The steering housing of a bow-mounted trolling motor tips back through 90° when the motor is stowed. It needs a hinge pin across the mount.

Distances are from the mount's centre plane, alike on both sides:
- bushes in the housing, bore 10.06 mm, from 43.5 to 50.5 mm;
- fixed ribs of the aluminium base, bore 10.1 mm, from 51 to 60 mm;
- a steel release arm from 60.5 to 63.5 mm, which slides 8.7 mm along a slot 10.4 mm high and is guided by the pin.

Requirements:
- Carry 1.5 kN across the pin at one end, when full thrust acts sideways.
- Go in from one side after the housing is in place, and stay in.
- Keep the arms from leaving sideways without clamping them.
- Withstand spray and rain.
- 30,000 a year.

Bending between bush and rib decides the diameter. Their centres are 8.5 mm apart, so 1.5 kN gives at most 12.8 Nm. On a 10 mm pin that is 130 MPa, which 304 stainless bears, and it needs no coating that would wear off in the bushes.

The pin is one plain diameter, so it passes through ribs and bushes from either side. Chamfers of 0.8 mm lead it in. It is cut from bright bar, and only the ends are turned.

A groove near each end, 8 mm in diameter and 1.1 mm wide, takes a standard 1 mm retaining clip. The grooves start 64 mm from the middle, 0.5 mm outside the arms, so the clips hold the arms on and still let them slide. With a length of 136 mm, 2.9 mm of pin remains beyond each groove.

The model, in FreeCAD:

```python
"""Pivot pin."""

import FreeCAD as App
import Part
from FreeCAD import Vector

SHEET = 3
RIB_OUT = 60
ARM_Y = RIB_OUT + 0.5
PIVOT_PIN = (10, 68, 8, ARM_Y + SHEET + 0.5, 1.1)


def make_ring(bore, d, h):
    return Part.makeCylinder(d / 2, h).cut(Part.makeCylinder(bore / 2, h))


def make_grooved_pin(d, half, groove_d, groove_at, groove_w):
    pin = Part.makeCylinder(d / 2, 2 * half, Vector(0, 0, -half))
    rims = [e for e in pin.Edges if isinstance(e.Curve, Part.Circle)]
    pin = pin.makeChamfer(0.8, rims)
    groove = make_ring(groove_d, d + 1, groove_w)
    for z in (groove_at, -groove_at - groove_w):
        pin = pin.cut(groove.translated(Vector(0, 0, z)))
    return pin


result = make_grooved_pin(*PIVOT_PIN)
Part.show(result)
```
